Left half of the gear case in the middle of a folding toy chassis. Datum: midway between the beam pivots, in the joint plane; x rearward, y up, z left.

- Sector spigots, 9 mm, at (±20, 0), ending at z = 1; hub faces at z = −4. Beam spigots, 9.35 mm, enter there from outside, to z = 18.1; beam hubs face z = 20.3.
- Gear pins: 2 mm at (−15, −25.5) and (−32.6, −21.3); 3 mm at (−44.8, −8.1).
- Motor, 24.2 × 30.8, axis x = z = 0, face at y = −14, bosses 8 mm.
- End switches, backs at z = −12.7, held down at (35.3, 14.2) and (40.7, −2.6).
- Torso hinge: 4 mm pin at (−64, 28), boss face at z = 8.3.
- Link eyes, 6.2 bore, 3 thick: inner face z = 31 at (±8, −18), z = 27 at (−52, 16).
- Beam tops, z = 31 to 39, each push up with 62 N, 20 mm from their pivots.
- Five 1.2 mm wires enter below, x = 39 to 47.5.
- Two more, for the steering, cross the outer face at y = −9.
- 50,000 yearly.

Everything here turns about z or is pressed in along it, so a half shell parted at the joint plane lets all bearings, pin seats and link studs draw in one direction. I mould it in ABS with 2 mm walls and an outer face at z = 20, just clear of the beam hubs.

The sector bearings stand 3.7 mm past the joint to reach the hubs. Their bores are 9.2 mm at the joint, for the sector spigots, and widen to 9.6 mm at the outer face, where the beam spigots enter. Ribs with round seats cradle the motor by its two bosses, and two posts hold the switches down.

The 62 N goes into two ledges, which reach out to z = 35 over the beams. Each is 3.2 mm thick and 13.5 long, with three gussets to z = 26.5. The bare part sees 62 × 6.5/23 = about 18 MPa.

The wires enter through an open notch at the joint, so a finished loom with its plugs can be laid in. Four bosses take tapping screws from the other half and locate it by standing 1 mm into its wells.

The model, in CadQuery:

```python
"""Waist case left."""

import math
import cadquery as cq

WALL = 2
DRAFT, RIB_DRAFT = 1, 0.6
PLAY, LEAD_IN = 0.3, 0.3  # between mouldings that move on each other; chamfer of pegs and holes
PILOT_D = 2.2
PILOT_DEPTH = 8
BOSS_D = 6
PIVOT_D = 6
PIVOT_SHOULDER = 8.4
LINK_T = 3
PIN_D = 4
JOURNAL_D = 9
BEAM_L, BEAM_SLOPE, FOLD = 101, 8, 50  # each beam turns by FOLD, so the chassis folds by 100 degrees
SECTOR_X = 20
LEVEL_IN, LEVEL_DOWN = 12, 18
CASE_W = 20
BEAM_IN = 31
BEAM_END = BEAM_L + 6.8
BEAM = [(-9.5, -9, 8.5), (58, -12, 30), (BEAM_END, -7.3, 7), (BEAM_END, 7.3, 7), (58, 12, 30), (-9.5, 9, 8.5)]
FINE = 0.6
PINION = 10
COMPOUND = 50
WORM_M = 0.8
WORM_PITCH_D = 9
WORM_WHEEL = 26
COARSE, OUTPUT_PINION, SECTOR = 1, 12, 40
CENTRE_PLAY = 0.1
FIRST_CENTRES = FINE * (PINION + COMPOUND) / 2 + CENTRE_PLAY / 2
WIRE_PITCH = 1.35
CASE = [(9.5, -40, 6), (11.5, -23.5, 3), (17, -15, 3), (50, -15, 6), (60.5, -5, 6), (60.5, 10, 6), (44, 25, 6), (-30, 25, 8), (-57, 20, 5), (-63.6, -4, 14), (-61, -36, 8), (-40, -40, 14)]
CASE_SCREWS = [(-22, 16), (22, 16), (52, 5), (-52.6, -26.6)]
WORM_Y, FOLD_FACE = -25.5, -14
WHEEL_AT = (-(WORM_PITCH_D + WORM_M * WORM_WHEEL) / 2 - CENTRE_PLAY, WORM_Y)
WHEEL_TO_COMPOUND = 166.5
SECTOR_Z, CLUTCH_Z, FOLD_GEAR_Z = (-17.5, -9.7), (-3, 2, 12), 11.4  # clutch: seat of the spring, dogs, top of the pinion
OUTPUT_Z = (0.6, 6.6)
SECTOR_HUB = -4
LEDGE, LEDGE_T, LEDGE_OUT, LEDGE_GUSSET = (13.5, 27), 3.2, 35, 7.5  # along each beam; as a car, the case rests on the beams with its four ledges
LIMIT_R = 15
LIMIT_ANGLE = 35
ARM_LINK_PIVOT, LOOM_NOTCH, WIRE_CLIP = (-52, 16), (39, 47.5), -9
TORSO_PIVOT = (-64, 28)
ARM_LINK_Z = 27
MOTOR_280 = dict(flats=18.3, body=30.8, boss=8)
LIMIT_FREE = 7.2
LIMIT_PX = -2.85
LIMIT_T = 5.3


def tan(degrees):
    return math.tan(math.radians(degrees))


def polar(r, degrees, about=(0, 0)):
    return about[0] + r * math.cos(math.radians(degrees)), about[1] + r * math.sin(math.radians(degrees))


def heading(a, b):
    return math.degrees(math.atan2(b[1] - a[1], b[0] - a[0]))


def turned(point, degrees, about=(0, 0)):
    """A point of a frame that is turned by that angle and has its origin at about."""
    return polar(math.hypot(*point), heading((0, 0), point) + degrees, about)


def meet(a, reach_a, b, reach_b):
    """The point at those distances from a and b, right of the line from a to b."""
    span = math.dist(a, b)
    return polar(reach_a, heading(a, b) - math.degrees(math.acos((reach_a**2 + span**2 - reach_b**2) / (2 * reach_a * span))), a)


FRONT_SECTOR_AT, REAR_SECTOR_AT = (-SECTOR_X, 0), (SECTOR_X, 0)
COMPOUND_AT = polar(FIRST_CENTRES, WHEEL_TO_COMPOUND, WHEEL_AT)
OUTPUT_AT = meet(FRONT_SECTOR_AT, COARSE * (OUTPUT_PINION + SECTOR) / 2 + CENTRE_PLAY, COMPOUND_AT, FIRST_CENTRES)


def outline(corners, z, inset=0.0):
    """The closed line through the corners at height z, moved inward by inset."""
    if sum(a[0] * b[1] - a[1] * b[0] for a, b in zip(corners, corners[1:] + corners[:1])) < 0:
        corners = corners[::-1]
    points, arcs = [cq.Vector(c[0], c[1], z) for c in corners], []
    for k, corner in enumerate(corners):
        come, go = (points[k] - points[k - 1]).normalized(), (points[(k + 1) % len(points)] - points[k]).normalized()
        inward = cq.Vector(-come.y - go.y, come.x + go.x, 0)
        tip, way = points[k] + inward * (inset / (1 + come.dot(go))), math.copysign(1, come.cross(go).z)
        radius = max(corner[2] - way * inset, 0.3) if len(corner) > 2 and corner[2] else 0
        half = math.acos(min(come.dot(go), 1)) / 2
        arcs.append((
            tip - come * (radius * math.tan(half)),
            tip + inward.normalized() * (way * radius * (1 / math.cos(half) - 1)),
            tip + go * (radius * math.tan(half)),
        ))
    edges = []
    for arc, following in zip(arcs, arcs[1:] + arcs[:1]):
        if (arc[0] - arc[2]).Length > 1e-6:
            edges.append(cq.Edge.makeThreePointArc(*arc))
        if (arc[2] - following[0]).Length > 1e-6:
            edges.append(cq.Edge.makeLine(arc[2], following[0]))
    return cq.Wire.assembleEdges(edges)


def slab(corners, z0, z1, inset=0.0, draft=DRAFT):
    """The outline extruded from z0 to z1; it narrows toward z1 by the draft."""
    return cq.Solid.makeLoft([outline(corners, z0, inset), outline(corners, z1, inset + abs(z1 - z0) * tan(draft))], True)


def cone(at, d, z0, z1, draft=RIB_DRAFT):
    """A round post or hole of diameter d at z0; it narrows toward z1 by the draft."""
    high = abs(z1 - z0)
    return cq.Solid.makeCone(d / 2, d / 2 - high * tan(draft), high, cq.Vector(at[0], at[1], z0), cq.Vector(0, 0, math.copysign(1, z1 - z0)))


def post(at, d, tip, root):
    return cone(at, d, tip, root, -RIB_DRAFT)


def lead_in(at, d, mouth, floor):
    """The countersink of a hole."""
    return cone(at, d + 2 * LEAD_IN, mouth, mouth + math.copysign(2 * LEAD_IN, floor - mouth), 45)


def pilot(at, mouth, floor):
    return cone(at, PILOT_D, mouth, floor).fuse(lead_in(at, PILOT_D, mouth, floor))


def bore(at, d, seat, mouth):
    """A drafted hole that has its size at the seat, and a countersink."""
    return post(at, d, seat, mouth).fuse(lead_in(at, d + 2 * abs(mouth - seat) * tan(RIB_DRAFT), mouth, seat))


def peg(at, d, tip, root, draft):
    """A round peg that has its size at its chamfered tip."""
    neck = tip + math.copysign(LEAD_IN, root - tip)
    return cone(at, d, neck, root, -draft).fuse(cone(at, d, neck, tip, 45))


def rect(x0, x1, y0, y1, r=0):
    return [(x0, y0, r), (x1, y0, r), (x1, y1, r), (x0, y1, r)]


def strip(a, b, width, ends=False):
    """Corners of a bar from a to b; with ends it is rounded about these points."""
    way, r = heading(a, b), width / 2 * ends
    a, b = polar(-r, way, a), polar(r, way, b)
    return [(*polar(s * width / 2, way + 90, p), r) for p, s in ((a, -1), (b, -1), (b, 1), (a, 1))]


def rib(a, b, tip, root, thick=1.2):
    return slab(strip(a, b, thick), tip, root, draft=-RIB_DRAFT)


def dish(corners, floor, wall=0.0, edge=3):
    """The outside of a half shell, or with wall the room in it."""
    return cq.Workplane(obj=slab(corners, 0, floor - wall, wall)).faces(">Z").edges().fillet(edge - wall)


def group(*solids):
    return cq.Workplane("XY").newObject(solids)


def pivot(at, wall, link, shoulder=PIVOT_SHOULDER):
    """The stud of a link's eye, from the wall to the link's inner face and through it; and its pilot hole."""
    tip = link + LINK_T + PLAY
    stud = peg(at, PIVOT_D - 0.05, tip, wall - 1, RIB_DRAFT).fuse(post(at, shoulder, link - 0.1, wall - 1))
    return stud, pilot(at, tip, min(tip - 7, wall - 0.5))


def limit_place(k):
    """The end switch for the car (0) or the robot (1) in the waist case; its plunger points at the rear sector."""
    return (
        cq.Location((*REAR_SECTOR_AT, SECTOR_Z[0] - 0.5), (0, 0, 1), LIMIT_ANGLE - k * FOLD)
        * cq.Location((LIMIT_R + LIMIT_FREE, -LIMIT_PX, 0), (0, 0, 1), 90)
    )


def on_lug(along):
    """A point of the lug that carries the torso's hinge, from the hinge toward the case."""
    return polar(along, -45, TORSO_PIVOT)


def ledge(end):
    """A gusseted ledge on the case's wall, which lies on the top edge of the rear (1) or the front (-1) beam."""
    (x0, y0, _), (x1, y1, _) = BEAM[-1], BEAM[-2]
    slope, root = heading((x0, y0), (x1, y1)), CASE_W - 1

    def at(along, above):
        x, y = turned(polar(above, slope + 90, (along, y0 + (along - x0) * tan(slope))), -BEAM_SLOPE, REAR_SECTOR_AT)
        return end * x, y

    under = (LEDGE_OUT - BEAM_IN) * tan(RIB_DRAFT) + 0.02
    pad = slab([at(LEDGE[0], under), at(LEDGE[1], under), at(LEDGE[1], LEDGE_T), at(LEDGE[0], LEDGE_T)], LEDGE_OUT, root, draft=-RIB_DRAFT)
    gussets = [rib(at(along, 1), at(along, LEDGE_GUSSET + 2), ARM_LINK_Z - 0.5, root, 1.6) for along in (LEDGE[0] + 1.2, sum(LEDGE) / 2 - 1, LEDGE[1] - 3.2)]
    return pad.fuse(*gussets)


def loom_notch():
    """The way in for the five wires of the fold, at the seam of the left half."""
    return slab(rect(*LOOM_NOTCH, CASE[3][1] - 1, CASE[3][1] + WALL + 1), 0, 5 * WIRE_PITCH + 0.8)


floor = CASE_W - 1
sectors, top = (FRONT_SECTOR_AT, REAR_SECTOR_AT), FOLD_FACE + MOTOR_280["body"]
studs = [pivot((s * (SECTOR_X - LEVEL_IN), -LEVEL_DOWN), CASE_W, BEAM_IN) for s in (1, -1)] + [pivot(ARM_LINK_PIVOT, CASE_W, ARM_LINK_Z)]
cradles = [FOLD_FACE - 0.9, top + 0.9]

case = (
    dish(CASE, CASE_W, edge=2.5)
    .union(group(slab(strip(on_lug(0), on_lug(15), 6.4), 0, 7.6), cone(TORSO_PIVOT, 7.6, 0, 8)))
    .cut(dish(CASE, CASE_W, WALL, 2.5))
    .cut(group(slab(strip(on_lug(5.6), on_lug(9), 2.4, True), 7.6, WALL)))
    .union(group(*(stud for stud, _ in studs), *(ledge(end) for end in (1, -1))))
)

case = (
    case.union(group(*(post(at, 12.6, SECTOR_HUB + PLAY, floor) for at in sectors), post(WHEEL_AT, 6, CLUTCH_Z[2] + 1.05, floor)))
    .union(group(
        post(COMPOUND_AT, 5, FOLD_GEAR_Z + 0.2, floor),
        post(OUTPUT_AT, 6, FOLD_GEAR_Z + 1, floor),
        rib(polar(4, 150, OUTPUT_AT), polar(15, 150, OUTPUT_AT), OUTPUT_Z[1] + PLAY, floor),
    ))
    .union(group(
        *(rib((-6.6, y), (6.6, y), -3.5, floor, 1.4) for y in cradles),
        *(rib((-6, y), (6, y), MOTOR_280["flats"] / 2 + 0.1, floor, 1.4) for y in (FOLD_FACE + 6, top - 9)),
    ))
    .union(group(*(post((0, 1.5), 3.6, LIMIT_T + 0.1, 2 * CASE_W - WALL - 1).moved(limit_place(k)) for k in (0, 1))))
    .cut(group(
        *(bore(at, JOURNAL_D + 0.2, 0, SECTOR_HUB + PLAY) for at in sectors),
        *(post(at, JOURNAL_D + 0.2, 0, CASE_W) for at in sectors),
        loom_notch(),
    ))
    .union(group(*(rib((-4, y), (4, y), CASE_W + 4.5, floor) for y in (WIRE_CLIP - 1.3, WIRE_CLIP + 1.3))))  # clip for the steering's wires
)

seat = MOTOR_280["boss"] / 2 + 0.05
for y in cradles:
    case = case.cut(
        cq.Workplane("XZ", origin=(0, y, 0))
        .polyline([(-seat - 0.1, -5), (seat + 0.1, -5), (seat, seat), (-seat, seat)])
        .close()
        .extrude(1.5, both=True)
        .edges("|Y and >Z")
        .fillet(seat - 0.05)
    )

case = case.cut(group(*(post(at, 2.02, 19, 0) for at in (WHEEL_AT, COMPOUND_AT)), post(OUTPUT_AT, 3.02, 17.4, 0)))

# Bosses of a left half: they stand 1 mm into the wells of the right half; long ones are cored from outside.
case = case.union(group(*(post(at, BOSS_D, -1, CASE_W - 1) for at in CASE_SCREWS))).cut(group(
    *(pilot(at, -1, PILOT_DEPTH + 1) for at in CASE_SCREWS),
    *(cone(at, 3.6, CASE_W, PILOT_DEPTH + 1) for at in CASE_SCREWS),
))

result = case.cut(group(*(hole for _, hole in studs), post(TORSO_PIVOT, PIN_D + 0.15, 8, 0)))
```
